This is the last wheel of a toy's gear train, and it moves a slider back and forth. It turns on a plastic post 6 mm across that stands 3.55 mm above a round seat; a screw with an 8 mm flange closes the post. Heights count from that seat. The driving pinion has 10 teeth, module 0.7, shifted +0.4, stands 23.15 mm away and spans -2.15 to 2.55; the reduction is 5.6. At 8 mm radius the part carries two rollers with 4.6 mm bores, stacked from 5.75 to 15.4, under a 2.2 mm screw with a 6.4 mm flange. Between 4.15 and 5.65 lies the slider's plate, whose window passes a pin up to 6.6 mm thick. When a child blocks the slider, a spring leg presses a roller with 39 N at height 13.3. We need 200,000 a year.

The worst load is 39 N on a tall pin, so the pin decides the shape. I mould gear and pin together in acetal, which suits both the teeth and the rollers.

The gear has 56 teeth of module 0.7, shifted -0.4 to fit the pinion, and is 2.4 mm thick. A 9 mm wide arm on its face ties the pin to the hub and fills the height up to the post's screw, with 0.15 mm play. The pin is 5.6 mm thick through the slider's window. Then a shoulder carries the rollers, and the pin goes on at 4.5 mm. At the shoulder the moment is 39 x 7.6 = 296 N mm, which gives 33 MPa, about half of what acetal bears. But a sharp inner corner at the shoulder about doubles the stress there, to all that acetal bears, and a crack can start each time a child blocks the slider. So this corner has a radius of 0.3 mm, which holds the peak to about 1.75 x 33 = 58 MPa. I ask the rollers' designer for a 0.3 mm chamfer at the foot of the bore to clear it: without one the lower roller rides 0.13 mm up the radius, more than the 0.1 mm of play that the two have under their screw.

A 2.4 mm hole from below and the screw's hole from above keep the pin from being one thick lump that sinks. For the screw alone 6 mm of depth is enough, but that leaves 5.2 mm of the pin's length solid between the holes, 4.5 mm thick and more, which still sinks or holds voids. So the screw's hole goes 8.5 mm deep: 2.7 mm stay solid, close to the gear's own 2.4, and the section at the shoulder keeps its strength. Between the toothed rim and the hub and arm, the face is recessed by 0.7 mm.

CAD program (CadQuery, mm):

```python
"""Crank gear. z = 0 is its underside, drawn 0.05 above the seat. The constants that end in _Z count from the toy's own zero, 27.85 below the seat."""

import math
import cadquery as cq

DRAFT = 0.7
GAP = 0.1  # small clearance between pieces
LEAD = 0.3  # chamfer at the mouth of a bore
SCREW = 2.2
PILOT = 1.7
POST = 2 * SCREW  # a stud or spigot with a washer screw in its end
COVER_Z = (26.2, 27.7)
SHIFT = 0.4
BACKLASH = 0.08
ADDENDUM = 1.15  # modules: long teeth stay in mesh through the play of bores and moulds
SPUR = 56
LAST_MODULE = 0.7
LAST_FACE = 2.4
CRANK_Z = COVER_Z[1] + 0.2

THROW, CRANK_PIN_D = 8, 5.6
SHOULDER_R = 0.3  # in the inner corner under the rollers; the lower roller's bore needs a 0.3 chamfer at its foot to clear it
ROLLER_L = 4.8
SLIDER_Z = (32, 33.5)
ROLLER_Z = [SLIDER_Z[1] + GAP + k * (ROLLER_L + 0.05) for k in range(3)]  # the feet of both rollers, and the crank pin's end


def rod(at, start, end, d):
    """A pin or hole of diameter d at its start; it narrows toward its end."""
    length = abs(end - start)
    return cq.Solid.makeCone(d / 2, d / 2 - length * math.tan(math.radians(DRAFT)), length, cq.Vector(*at, start), cq.Vector(0, 0, end - start))


def teeth(count, module, shift=0):
    """The outline of an involute gear (20 degrees), with a tooth on +x."""
    pitch, alpha = module * count / 2, math.radians(20)
    base, tip, root = pitch * math.cos(alpha), pitch + module * min(ADDENDUM + shift, 1.3), pitch - module * (ADDENDUM + 0.25 - shift)
    middle = (base + tip) / 2

    def involute(a):
        return math.tan(a) - a

    def half(r):
        thickness = module * (math.pi / 2 + 2 * shift * math.tan(alpha)) - BACKLASH
        return thickness / (2 * pitch) + involute(alpha) - involute(math.acos(min(base / r, 1)))

    outline = cq.Workplane("XY")
    for k in range(count):

        def point(r, a):
            angle = 2 * math.pi * k / count + a
            return (r * math.cos(angle), r * math.sin(angle))

        foot = point(root, -half(base))
        outline = outline.lineTo(*foot) if k else outline.moveTo(*foot)
        outline = (
            outline.lineTo(*point(base, -half(base)))
            .threePointArc(point(middle, -half(middle)), point(tip, -half(tip)))
            .lineTo(*point(tip, half(tip)))
            .threePointArc(point(middle, half(middle)), point(base, half(base)))
            .lineTo(*point(root, half(base)))
        )
    return outline.close()


CRANK_POST, CRANK_POST_Z = 6, CRANK_Z + 3.5

pin, (shoulder, _, top) = (-THROW, 0), (z - CRANK_Z for z in ROLLER_Z)

web = cq.Workplane("XY", origin=(-THROW / 2, 0, 0)).slot2D(THROW + CRANK_POST + 6, CRANK_POST + 6).extrude(LAST_FACE)
recess = cq.Workplane("XY", origin=(0, 0, LAST_FACE - 0.7)).circle((LAST_MODULE * SPUR - 6) / 2).extrude(0.7).cut(web)
boss = (
    cq.Workplane("XY", origin=(-THROW / 2, 0, LAST_FACE))
    .slot2D(THROW + CRANK_POST + 3, CRANK_POST + 3)
    .extrude(CRANK_POST_Z - CRANK_Z - GAP - LAST_FACE)
)

gear = (
    teeth(SPUR, LAST_MODULE, -SHIFT)
    .extrude(LAST_FACE)
    .cut(recess)
    .union(boss)
    .union(cq.Workplane(obj=rod(pin, LAST_FACE, shoulder, CRANK_PIN_D)))
    .union(cq.Workplane(obj=rod(pin, shoulder, top, POST + GAP)))
)
gear = gear.edges(">Z").chamfer(LEAD)
gear = (
    gear.edges("%CIRCLE")
    .filter(lambda e: abs(e.Center().z - shoulder) < 0.01)
    .sort(lambda e: e.Length())[:1]
    .fillet(SHOULDER_R)
)

bore = cq.Workplane("XY", origin=(0, 0, -1)).circle((POST + 0.1 + GAP - 0.1) / 2).extrude(6)
bore_d = POST + GAP
lead_in = cq.Solid.makeCone(bore_d / 2 + LEAD + GAP, bore_d / 2 - GAP, LEAD + 2 * GAP, cq.Vector(0, 0, -GAP), cq.Vector(0, 0, 1))
bore = cq.Workplane("XY", origin=(0, 0, -1)).circle((CRANK_POST + GAP) / 2).extrude(6)
bore_d = CRANK_POST + GAP
lead_in = cq.Solid.makeCone(bore_d / 2 + LEAD + GAP, bore_d / 2 - GAP, LEAD + 2 * GAP, cq.Vector(0, 0, -GAP), cq.Vector(0, 0, 1))

# the pin's two holes leave 2.7 of its length solid
gear = (
    gear.cut(bore)
    .cut(cq.Workplane(obj=lead_in))
    .cut(cq.Workplane(obj=rod(pin, top, top - 8.5, PILOT + 0.05)))
    .cut(cq.Workplane(obj=rod(pin, 0, shoulder - 1.5, 2.4)))
)

result = gear
```
